This block is the frame of a hand coffee mill; everything else fastens to it. Heights are from the table, x and y from the crank's axis, front at −y.
- Below: an 88 mm square plate, 1.2 thick, with 2 mm countersunk screws at x ±38, y −37, 0 and 37.
- Drawer: 63 wide, square-cornered, top at 49.7. It slides in from the front on the plate and stops at y 37, where a 6 × 2 magnet sits at height 21.2.
- Grinding ring: a 56.8 flange seated at 78.5, with a 38 mm body reaching 10.5 below it. Four M3 screws from below, on a 24.5 radius at 75° and every 90° on, pull 800 N each.
- A 58.2 hopper skirt stands on the same seat.
- Thrust bar, 57 × 18, top face at 58, held by the screws at 75° and 255°. The other two screws bear on the wood through 9 mm washers.
- Torque 5 N m; kitchen air from steamy to very dry.
- Grounds fall through the middle.
- 200 a year.

The body is one piece of walnut with its grain upright, sawn square, turned at the top, routed from below and varnished outside. Upright grain hardly shrinks lengthwise, so the four screws keep their pull through 20.5 mm of wood.

Across the grain, five points of drying take about 1.4 %. That is 0.55 mm on the middle hole, so it is 39 mm round the 38 mm ring. The screw holes move 0.34 mm, so they are 4 mm for M3.

The bottom plate is brass and doesn't shrink, so at its corner screws, 53 mm from the middle, the wood moves 0.74 mm. The plate still has round holes, in which countersunk heads leave almost no play for it, and the block can split at the pilot holes: this fixing misses the need to stand air from steamy to very dry. Before the plate is made, its holes must become six countersunk slots, 2.4 mm wide, 4.4 mm long and pointing at the middle, in which each screw can move 1 mm either way. The pilot holes in the wood are round and lie at the middle of these slots. The model below draws only the wooden body, not the plate.

The cavity is 64 mm wide and 50.5 mm high from the table, open in front and below. That leaves side walls of 12 mm and a back wall of 7 mm, each 2 mm less where the rear corners are cut back. A router leaves round corners, so these are cut past square at 6.5 mm radius and the drawer's corners clear them. A 60 mm recess in the roof takes the bar. The turned shoulder ends in a 58.6 mm seat, just wider than the skirt. Pilot holes and a magnet pocket 2.3 mm deep finish it.

CAD program (FreeCAD, mm):

```python
"""Body."""

import math

import FreeCAD as App
import Part
from FreeCAD import Vector

BLOCK, BLOCK_CORNER, BLOCK_EDGE = 88, 3, 1.5
PLATE_T = 1.2
PLATE_SCREWS = [(x, y) for x in (-38, 38) for y in (-37, 0, 37)]  # the plate needs slots with their middles here, to let the wood move
PLATE_PILOT, PLATE_PILOT_DEPTH = 1.4, 12
SKIRT_Z = 78.5
SHOULDER = [(29.3, SKIRT_Z), (30.6, 74.8), (31.5, 74.6), (33, 71, 6), (36.2, 68.6), (36.4, 67.4), (45, 65.3, 40), (63, 53.5)]
CHUTE_D, RECESS_D = 39, 60  # the chute leaves the wood 1 to shrink round the ring burr; the recess in the roof takes the support bar
CLAMPS, CLAMP_R, CLAMP_ANGLE, CLAMP_HOLE = 4, 24.5, 75, 4  # M3 screws that draw the ring burr down on the block, along its grain
CAVITY_W, ROOF = 64, 50.5
CAVITY_BACK, CAVITY_CORNER = 37, 6.5  # the corners are cut past square, for the drawer
RELIEFS = [(side * (CAVITY_W / 2 - 4.5), CAVITY_BACK - 4.5) for side in (1, -1)]
OUTLET_Z = 68
TRAVEL = 3  # of the cone, from burrs touching to a gap of 1; drawn half way
CONE_HUB_H = 7
CONE_Z = OUTLET_Z - TRAVEL / 2
BAR_Z = CONE_Z - CONE_HUB_H - TRAVEL / 2  # at the coarsest setting the cone's hub meets the bar
MAGNET_H = 20
POCKET_D = 6.1
POCKET_DEPTH = 2.3


def section(*profile):
    """A closed profile as a face, with a fillet at each point that has a radius."""
    points = [Vector(p[0], 0, p[1]) for p in profile]
    edges = []
    last = points[-1]
    for i, p in enumerate(profile):
        point = points[i]
        if len(p) > 2:
            radius = p[2]
            back = (points[i - 1] - point).normalize()
            ahead = (points[i + 1] - point).normalize()
            half = back.getAngle(ahead) / 2
            start = point + back * (radius / math.tan(half))
            end = point + ahead * (radius / math.tan(half))
            middle = point + (back + ahead).normalize() * (radius / math.sin(half) - radius)
            edges.append(Part.LineSegment(last, start).toShape())
            edges.append(Part.Arc(start, middle, end).toShape())
            last = end
        else:
            edges.append(Part.LineSegment(last, point).toShape())
            last = point
    return Part.Face(Part.Wire(edges))


def is_arch(edge):
    """Whether an edge lies where the shoulder meets the sides of the block."""
    middle = edge.valueAt(edge.getParameterByLength(edge.Length / 2))
    return middle.z > ROOF and max(abs(middle.x), abs(middle.y)) > BLOCK / 2 - 1


def is_upright(edge):
    """Whether an edge runs along Z."""
    a, b = (v.Point for v in edge.Vertexes)
    return math.hypot(a.x - b.x, a.y - b.y) < 1e-6


shoulder = Part.makeSolid(
    section((0, SKIRT_Z), *SHOULDER, (SHOULDER[-1][0], 0), (0, 0)).revolve(Vector(0, 0, 0), Vector(0, 0, 1), 360)
)
body = Part.makeBox(BLOCK, BLOCK, SKIRT_Z, Vector(-BLOCK / 2, -BLOCK / 2, PLATE_T))
body = body.makeFillet(BLOCK_CORNER, [e for e in body.Edges if is_upright(e)])
body = body.common(shoulder)
body = body.makeFillet(BLOCK_EDGE, [e for e in body.Edges if is_arch(e)])

cavity = Part.makeBox(CAVITY_W, BLOCK, ROOF, Vector(-CAVITY_W / 2, CAVITY_BACK - BLOCK, 0))
cavity = cavity.multiFuse(
    [Part.makeCylinder(CAVITY_CORNER, ROOF, Vector(x, y, 0)) for x, y in RELIEFS]
).removeSplitter()
recess = Part.makeCylinder(RECESS_D / 2, BAR_Z)
chute = Part.makeCylinder(CHUTE_D / 2, SKIRT_Z + 1)
clamps = []
for i in range(CLAMPS):
    angle = math.radians(CLAMP_ANGLE + i * 360 / CLAMPS)
    center = Vector(CLAMP_R * math.cos(angle), CLAMP_R * math.sin(angle), 0)
    clamps.append(Part.makeCylinder(CLAMP_HOLE / 2, SKIRT_Z + 1, center))
pilots = [
    Part.makeCylinder(PLATE_PILOT / 2, PLATE_PILOT_DEPTH, Vector(x, y, PLATE_T))
    for x, y in PLATE_SCREWS
]
pocket = Part.makeCylinder(
    POCKET_D / 2, POCKET_DEPTH, Vector(0, CAVITY_BACK, PLATE_T + MAGNET_H), Vector(0, 1, 0)
)

result = body
for tool in [cavity, recess, chute, *clamps, *pilots, pocket]:
    result = result.cut(tool)
Part.show(result)
```
